A drone's hollow boom is bonded from a left and a right half. Along the top seam the two 1.2 mm skins only butt, so something inside must join them and hold them level while the glue sets.

Measured from the boom's axis, y aft from the middle of the rotors, z up:
- Seam to cover: between a frame at y -821 and the wing's cut-out at about -240. At least 450 mm of it must be backed.
- Outer surface, a cubic B-spline. Its control rows steer it but do not lie on it (at y -400 its top is at 93, not 87). They are, as y: half width, top. -933: 86, 85. -810: 77, 77. -700: 57, 86. -560: 57, 87. -400: 57, 87. -270: 57, 120. -110: 59, 134.
- Below, a battery shelf has its top at z 69.

Allow 5 N of shear for each millimetre of seam. The boom stands outdoors from -25 to +55 °C. 80 a year.

A lap strip on the inside joins the skins and leaves the outside smooth. I make it 20 mm wide, so each half gets 10 mm of glue. 5 N/mm on that width is only 0.5 MPa.

The top of the boom rises towards the wing, and a flat strip would have to be forced to the curve and would push the halves apart. So this one is pressed from thermoset (bakelite) to the inner surface, less 0.12 mm for glue. It then acts as its own jig: bonded to one half, it guides the other level.

It is 1.2 mm thick, like the skins, and the shear flow gives about 4 MPa in it. It runs from y -800 to -310, which backs 490 mm of the seam and stays 21 mm clear of the front frame. The shape is open below and lifts straight out of its tool.

The model, in CadQuery:

```python
"""Boom front strip."""

import math
import cadquery as cq

SKIN = 1.2
BOOM_SKIN = 1.2
BOND = 0.12  # glue line
STRIP_W = 20
BOOM_ROWS = (
    (-1242, 2, -40, -36, 0), (-1242, 11, -47, -29, 0), (-1170, 46, -64, 16, 4), (-1060, 77, -76, 62, 12),
    (-933, 86, -85, 85, 22), (-810, 77, -76, 77, 16), (-700, 57, -58, 86, 16), (-560, 57, -54, 87, 16),
    (-400, 57, -54, 87, 16), (-270, 57, -54, 120, 16), (-110, 59, -54, 134, 16), (110, 61, -54, 134, 16),
    (310, 62, -55, 116, 15), (450, 60, -54, 90, 14), (680, 58, -54, 85, 14), (810, 78, -74, 80, 16),
    (933, 86, -85, 85, 22), (1050, 79, -70, 79, 12), (1160, 50, -35, 65, 0), (1250, 50, -35, 65, 0),
    (1350, 50, -35, 65, 0))
BOOM_STRIPS = {"front": (-800, -310)}  # from, to
BOOM_SECTIONS, BOOM_AROUND = 72, 32
FAR = 5000


def sin(degrees):
    return math.sin(math.radians(degrees))


def cos(degrees):
    return math.cos(math.radians(degrees))


def mix(a, b, t):
    return tuple(p + (q - p) * t for p, q in zip(a, b))


def ring(points):
    edge = cq.Edge.makeSpline(points, periodic=True, parameters=list(range(len(points) + 1)))
    return cq.Wire.assembleEdges([edge])


def row(u):
    spans = len(BOOM_ROWS) - 3
    knots, t = [0] * 3 + list(range(spans + 1)) + [spans] * 3, u * spans
    first = min(max(int(t), 0), spans - 1)
    rows = list(BOOM_ROWS[first:first + 4])
    for depth in (1, 2, 3):
        for j in range(3, depth - 1, -1):
            low, high = knots[first + j], knots[first + j + 4 - depth]
            rows[j] = mix(rows[j - 1], rows[j], (t - low) / (high - low))
    return rows[3]


def find(y):
    low, high = 0.0, 1.0
    for _ in range(36):
        u = (low + high) / 2
        low, high = (u, high) if row(u)[0] < y else (low, u)
    return u


def skin(u, angle):
    """angle: from the top toward +x."""
    y, half, bottom, top, bulge = row(u)
    corner = sin(2 * angle) ** 2
    reach = 1 + bulge / 100 * corner * (0.55 + 0.45 * corner)
    return cq.Vector(
        half * reach * sin(angle), y, (top - bottom) / 2 * reach * cos(angle) + (top + bottom) / 2)


def normal(u, angle):
    around = skin(u, angle + 0.1) - skin(u, angle - 0.1)
    along = skin(u + 1e-4, angle) - skin(u - 1e-4, angle)
    return around.cross(along).normalized()


def point(u, angle, inset):
    out = normal(u, angle)
    return skin(u, angle) - cq.Vector(out.x, 0, out.z) * (inset / max(1 - out.y ** 2, 0.08))


def body(inset, start):
    """The boom's streamlined body along y, from start to its tail."""
    first, last = find(start), 1
    fine = [first + (last - first) * k / 600 for k in range(601)]
    rows, run, count = [row(u) for u in fine], [0], BOOM_SECTIONS - 1
    for a, b in zip(rows, rows[1:]):
        run.append(run[-1] + math.dist(a[:4], b[:4]) / math.sqrt(a[1] + 4))
    chosen = [fine[min(range(601), key=lambda i: abs(run[i] - run[-1] * k / count))] for k in range(count + 1)]
    angles = [270 + 360 * k / BOOM_AROUND for k in range(BOOM_AROUND)]
    loft = cq.Solid.makeLoft([ring([point(u, a, inset) for a in angles]) for u in chosen])
    return cq.Workplane(obj=loft)


BOOM_ROOM = BOOM_ROWS[0][0] + 5

# It laps the upper seam of the hull from inside, and lines the halves up.
start, end = BOOM_STRIPS["front"]
middles = [(y, sum(row(find(y))[2:4]) / 2) for y in (start, end)]
parting = (
    cq.Workplane("YZ")
    .polyline([*middles, (end, FAR), (start, FAR)])
    .close()
    .extrude(STRIP_W / 2, both=True)
)
outer = body(BOOM_SKIN + BOND, BOOM_ROOM)
inner = body(BOOM_SKIN + BOND + SKIN, BOOM_ROOM)

result = outer.intersect(parting).cut(inner)
```
